A glue syringe and a dispensing valve hang beside a robot's tool face on this part, 500 of which are needed a year. The face is to ISO 9409-1-50-4-M6, with a 63 mm boss 7.5 mm high, four M6 threads 10 mm deep on a 50 mm circle and a hole for a 6 mm dowel, 7 mm deep, on the side toward the valve; measured from its axis, the syringe, 25 mm across, passes through at 99 mm, its holder has two M4 screws at 78 mm, 21 mm to each side, and the valve's bracket bolts to an upright end face at 127 mm with two M4 screws 43 mm apart, which puts the valve's axis at 148 mm. Allow for 30 N at the valve, and for glue that is wiped off with solvent.

The needle's place depends on this plate, so it should be stiff and locate itself without adjustment. I mill it from 6061 flat bar, from both sides, and anodise it so that glue wipes off.

A 4 mm deep pocket fits over the 63 mm boss and centres the plate, and a dowel pressed into the plate sets its direction. The M6 heads are sunk until 4 mm of plate remains under them, so M6 x 12 screws reach 8 mm into the face.

The plate is 13 mm thick because the bracket's M4 threads enter its end face: 4.5 mm of metal is left above and below them. It is 82 mm wide, round at the tool face and bevelled at the outer corners. The syringe has a 26 mm hole.

At the pocket's edge the plate is 9 mm thick. There 30 N x 116 mm / 1,107 mm³ gives 3.1 MPa, which is little for 6061. Were it 9 mm thick all the way to the valve, it would give by 30 N x (116 mm)³ / (3 x 69,000 MPa x 4,982 mm⁴) = 0.05 mm there, so it hardly bends.

The part in OpenSCAD (millimetres):

```openscad
/* Tool plate. */

$fn = 96;
EPS = 0.01;

FIT = 0.03;
BOSS_D = 63;
TOOL_PCD = 50;
TOOL_PIN_D = 6;
TOOL_PLATE_TOP = 4;
TOOL_PLATE_THICK = 13;
TOOL_PLATE_WIDTH = 82;
TOOL_PLATE_REACH = 127;
TOOL_PLATE_CORNER = 10;
SLOT_Y = 21.5;
BRACKET_SCREW_Z = TOOL_PLATE_TOP - TOOL_PLATE_THICK / 2;
SYRINGE_X = 99;
SYRINGE_D = 25;
HOLDER_SCREWS = 42;
PITCH = 0.7;      // M4
CLEARANCE = 6.6;  // M6
HEAD_ROOM = 11;   // M6

TOOL_PLATE_BOTTOM = TOOL_PLATE_TOP - TOOL_PLATE_THICK;
TOOL_SCREW_SEAT = -4;
BRACKET_THREAD = 10;

half = TOOL_PLATE_WIDTH / 2;
corner = TOOL_PLATE_CORNER;

// A hole runs along -z from its mouth.
module drill(d, depth, above = 1) {
    translate([0, 0, -depth])
        cylinder(d = d, h = depth + above);
}

// The hole under a thread is narrower and deeper than the thread.
module tap(size, depth) {
    drill(size, depth);
    drill(size - PITCH, depth + 3 * PITCH);
}

module outline() {
    circle(half, $fn = 192);
    polygon([
        [0, -half],
        [TOOL_PLATE_REACH - corner, -half],
        [TOOL_PLATE_REACH, corner - half],
        [TOOL_PLATE_REACH, half - corner],
        [TOOL_PLATE_REACH - corner, half],
        [0, half]
    ]);
}

difference() {
    translate([0, 0, TOOL_PLATE_BOTTOM])
        linear_extrude(TOOL_PLATE_THICK)
            outline();

    // Boss recess
    cylinder(d = BOSS_D + FIT, h = TOOL_PLATE_TOP + EPS, $fn = 192);

    // Tool screws, with their heads below
    for (a = [45 : 90 : 315])
        rotate([0, 0, a])
            translate([TOOL_PCD / 2, 0, 0]) {
                drill(CLEARANCE, TOOL_PLATE_THICK);
                translate([0, 0, TOOL_SCREW_SEAT])
                    drill(HEAD_ROOM, TOOL_PLATE_THICK, 0);
            }

    // Tool pin
    translate([TOOL_PCD / 2, 0, 0])
        drill(TOOL_PIN_D, TOOL_PLATE_THICK);

    // Syringe
    translate([SYRINGE_X, 0, TOOL_PLATE_TOP])
        drill(SYRINGE_D + 1, TOOL_PLATE_THICK + EPS);

    // Holder screws
    for (s = [1, -1])
        translate([SYRINGE_X - HOLDER_SCREWS / 2, s * HOLDER_SCREWS / 2, TOOL_PLATE_TOP])
            drill(4, TOOL_PLATE_THICK + EPS);

    // Bracket screws, in the end face
    for (s = [1, -1])
        translate([TOOL_PLATE_REACH, s * SLOT_Y, BRACKET_SCREW_Z])
            rotate([0, 90, 0])
                tap(4, BRACKET_THREAD);
}
```
